Drive wheel for a light table robot, without its tyre. Two are needed a year.

All heights are along the axle, from the underside of the gearmotor's ears.
- The motor's case ends at 10 mm. Its gear cover rises to 11.6 mm within 13 mm of the axis.
- The output is a 25-tooth spline, 5.9 mm across and 0.25 mm deep in the tooth, ending at 15.4 mm. It has an M3 thread 5.5 mm deep for a pan-head screw with a 5.6 mm head.
- The tyre is a rubber band 7 mm wide and 2 mm thick, with a 63 mm bore before stretching. It must run at 69 mm diameter and not walk off.
- Torque at stall is 0.4 N·m; the wheel carries up to 3.4 N.
- Use is indoors, on a smooth table.

Only two wheels are wanted, so I print them in ABS. A printed tooth 0.25 mm deep would not be true, and a broach cannot run through the socket, which ends on the hub's floor with only the screw's 3.4 mm hole beyond. So the print gets a plain 5.5 mm bore in place of the toothed socket drawn here, 3.3 mm deep. I then press the teeth in with a spare metal output shaft of the same spline, warmed until the ABS gives, square to the wheel and down to the floor. The burr at the mouth is trimmed off, as the hub runs only 0.5 mm above the gear cover. The wheel prints on its outer face in 0.1 mm layers, with supports under the web and the screw's seat.

The rim is 65 mm across and stretches the band by 3 %. A bead 0.4 mm proud bites into the rubber and keeps it in place. The rim starts at 10.9 mm, 0.9 mm clear of the motor's case, and the 2.8 mm web clears the gear cover by 1.1 mm. Five windows lighten the web and leave five spokes.

The socket holds 3.3 mm of spline. At stall, 400/2.8 = 143 N bears on 25 × 0.25 × 3.3 = 21 mm² of teeth, about 7 MPa. The screw clamps 2 mm of hub and enters the shaft by 4 mm.

The part in build123d (millimetres):

```python
"""Wheel. Five spokes; z is measured from the motor's ears. The socket fits the gearmotor's 25-tooth spline."""

import math
from build123d import *

GRIP = 0.07
M3_CLEAR = 3.4
SERVO_UP = 10
SERVO_COLLAR_H = 1.6
SPLINE, SPLINE_TEETH, SPLINE_TOP, SPLINE_DEEP = 5.9, 25, 15.4, 0.25
TYRE_D = 69
TYRE_T = 2
RIM_BEAD = 0.4  # bites into the band and keeps it from walking off
WHEEL_W, WHEEL_OUT, RIM_T, WEB_T, WEB_SUNK = 7.6, 18.5, 3, 2.8, 3
SPOKES = 5
WHEEL_WINDOW = (9, 27)
HUB_D, HUB_SEAT, HUB_LOW = 10, 17.4, SERVO_UP + SERVO_COLLAR_H + 0.5
MIN, MID, MAX = Align.MIN, Align.CENTER, Align.MAX
STANDING, HANGING = (MID, MID, MIN), (MID, MID, MAX)


def polar(length, angle, start=(0, 0)):
    return start[0] + length * math.cos(math.radians(angle)), start[1] + length * math.sin(math.radians(angle))


def spline(d, teeth):
    """Section of the gearmotor's output spline."""
    with BuildSketch() as section:
        Polygon(*[polar(d / 2 - SPLINE_DEEP * (k % 2), 180 * k / teeth) for k in range(2 * teeth)], align=None)
    return section.sketch


rim, socket = TYRE_D / 2 - TYRE_T, spline(SPLINE - GRIP, SPLINE_TEETH)
with BuildPart() as wheel:
    with Locations((0, 0, WHEEL_OUT)):
        Cylinder(rim, WHEEL_W, align=HANGING)
    chamfer(wheel.edges().filter_by(GeomType.CIRCLE), 0.3)
    with BuildSketch(Plane.XZ):
        with Locations((rim - RIM_BEAD, WHEEL_OUT - WHEEL_W / 2)):
            RegularPolygon(2 * RIM_BEAD, 4)
    revolve(axis=Axis.Z)
    with Locations((0, 0, WHEEL_OUT - WEB_SUNK)):
        Cylinder(rim - RIM_T, WHEEL_W, align=STANDING, mode=Mode.SUBTRACT)
    with Locations((0, 0, WHEEL_OUT - WEB_SUNK - WEB_T)):
        Cylinder(rim - RIM_T, WHEEL_W, align=HANGING, mode=Mode.SUBTRACT)
    with BuildSketch(Plane.XY.offset(WHEEL_OUT)) as windows:
        with PolarLocations(0, SPOKES):
            Polygon((0, 0), polar(2 * rim, 90 / SPOKES), polar(2 * rim, 270 / SPOKES), align=None)
        Circle(WHEEL_WINDOW[1], mode=Mode.INTERSECT)
        Circle(WHEEL_WINDOW[0], mode=Mode.SUBTRACT)
        fillet(windows.vertices(), 1.5)
    extrude(amount=-WHEEL_W, mode=Mode.SUBTRACT)
    with Locations((0, 0, HUB_LOW)):
        Cylinder(HUB_D / 2, WHEEL_OUT - HUB_LOW, align=STANDING)
    extrude(Pos(0, 0, HUB_LOW) * socket, amount=SPLINE_TOP - HUB_LOW, mode=Mode.SUBTRACT)
    with Locations((0, 0, WHEEL_OUT)):
        CounterBoreHole(M3_CLEAR / 2, 3.2, WHEEL_OUT - HUB_SEAT)

result = wheel.part
```
